Under the tail of a small drone a T-shaped control antenna hangs on a thin upright rod, and this piece joins the two. Taking the antenna's level axis as datum, its hub is 5 mm in diameter and 16 long, with whiskers out to 70 mm each side and a 3 mm stem and cable rising from its middle; the rod is 3 mm in diameter, upright, 6 mm behind that axis, and is glued in, while two cable ties, 2.5 mm wide, close round the hub 5.1 mm either side of the middle. The antenna weighs 4 g, so a 100 g landing shock loads the joint with 4 N, and grass may tug at it; 10,000 a year.

The stem leaves upward, so the hub has to lie in something open at the top. I make a cradle with a half-round bed and straight sides that rise 1.5 mm above the axis. Nothing snaps shut; the two ties hold the hub down.

The cradle is 15.4 mm long, just under the hub's length, so it supports the hub without touching the whiskers. Its walls are 1.25 mm, ample for 4 N. Behind it stands a boss, 6 mm across and 9 high, with a 3.1 mm hole for the rod and its glue. The hole's top is countersunk to lead the rod in.

PA6 takes a tug from grass without cracking. Bed and rod hole both open along the rod's direction, so a simple two-part mould, parted at the antenna's axis, forms the whole piece.

The model, in FreeCAD:

```python
"""Dipole clip. Origin on the antenna's axis; its hub is bedded in a cradle in front of the mast, and two ties shut it in."""

import math
import FreeCAD as App
import Part
from FreeCAD import Vector

DRAFT = 1
MAST_Y = 163
MAST_D = 3
MAST_BOND = 0.1
DIPOLE_Y = 157
DIPOLE_HUB = (5, 16)
CLIP_WALL = 1.3
CLIP_L = 15.4
CLIP_RIM = 1.5
CLIP_BOSS = (6, 9)


def clip_section():
    """The cradle's outside, before the bed is cut."""
    r = DIPOLE_HUB[0] / 2 + CLIP_WALL
    radius = r - 0.1
    c = r - radius
    m = c + radius * math.sqrt(0.5)
    right = Part.Arc(Vector(0, c, -r), Vector(0, m, -m), Vector(0, r, -c)).toShape()
    rims = Part.makePolygon([Vector(0, r, -c), Vector(0, r, CLIP_RIM), Vector(0, -r, CLIP_RIM), Vector(0, -r, -c)])
    left = Part.Arc(Vector(0, -r, -c), Vector(0, -m, -m), Vector(0, -c, -r)).toShape()
    bottom = Part.makeLine(Vector(0, -c, -r), Vector(0, c, -r))
    return Part.Face(Part.Wire([right] + rims.Edges + [left, bottom]))


r, y, (d, tall) = DIPOLE_HUB[0] / 2, MAST_Y - DIPOLE_Y, CLIP_BOSS
slope = math.tan(math.radians(DRAFT))

section = clip_section()
section.translate(Vector(-CLIP_L, 0, 0))
clip = section.extrude(Vector(2 * CLIP_L, 0, 0))

# the ends are drafted both ways from the mould's parting plane
u0, u1 = CLIP_L / 2, CLIP_L / 2 - tall * slope
ends = Part.makePolygon([
    Vector(u0, -y, 0),
    Vector(u1, -y, tall),
    Vector(-u1, -y, tall),
    Vector(-u0, -y, 0),
    Vector(-u1, -y, -tall),
    Vector(u1, -y, -tall),
    Vector(u0, -y, 0),
])
clip = clip.common(Part.Face(ends).extrude(Vector(0, 2 * y, 0)))

# so is the boss
boss = [
    Part.makeCone(d / 2, d / 2 - tall / 2 * slope, tall / 2, Vector(0, y, 0), Vector(0, 0, way))
    for way in (1, -1)
]
clip = clip.multiFuse(boss).removeSplitter()

# the bed, open at the top
b = r + MAST_BOND / 2
bed_arc = Part.Arc(Vector(-CLIP_L, -b, 0), Vector(-CLIP_L, 0, -b), Vector(-CLIP_L, b, 0)).toShape()
bed_sides = Part.makePolygon([
    Vector(-CLIP_L, b, 0),
    Vector(-CLIP_L, b, 2 * r),
    Vector(-CLIP_L, -b, 2 * r),
    Vector(-CLIP_L, -b, 0),
])
bed = Part.Face(Part.Wire([bed_arc] + bed_sides.Edges))
clip = clip.cut(bed.extrude(Vector(2 * CLIP_L, 0, 0)))

# the mast's hole, countersunk at 90 degrees
sink = MAST_D / 2 + 0.5
clip = clip.cut(Part.makeCylinder((MAST_D + MAST_BOND) / 2, 2 * tall, Vector(0, y, -tall)))
clip = clip.cut(Part.makeCone(sink, 0, sink, Vector(0, y, tall / 2), Vector(0, 0, -1)))

result = clip.removeSplitter()
Part.show(result)
```
